A 210 g battery pack lies in a well under a floor robot and must not rattle when the robot bumps into furniture or drops off a sill. The pack is 70 mm long, 37 mm wide and rounded along its upper edges with a 9.2 mm radius; between its top and the well's roof 1 mm is left, a screwed cover holds it from below, and an opening for the electrical contacts cuts into the roof from one long side to within 15 mm of the pack's centre line. What fills that gap is needed 100,000 times a year and has to stay in the well when the pack is changed.

The gap varies with the tolerances of well, pack and cover, so the filler has to give. Foam 1.5 mm thick is squeezed to 1 mm, a third of its height, and keeps pressing if the gap grows a little.

The pad is 60 × 23 mm. That leaves 5 mm free at each end of the pack. At its long edges it reaches 2.2 mm on to the rounding, where the pack has fallen away by only 0.3 mm, so it still touches. It also stays 3.5 mm clear of the contact opening, where a loose edge could get between the contacts.

It is cut from self-adhesive sheet with a steel-rule die, and sticks to the roof while the pack comes and goes. The corners have a 2 mm radius, so that they do not lift.

The part in CadQuery (millimetres):

```python
"""Battery pad."""

import cadquery as cq

PACK_L = 70
PACK_W = 37

thickness = 1.5

result = (
    cq.Workplane("XY")
    .rect(PACK_L - 10, PACK_W - 14)
    .extrude(thickness)
    .edges("|Z")
    .fillet(2)
)
```
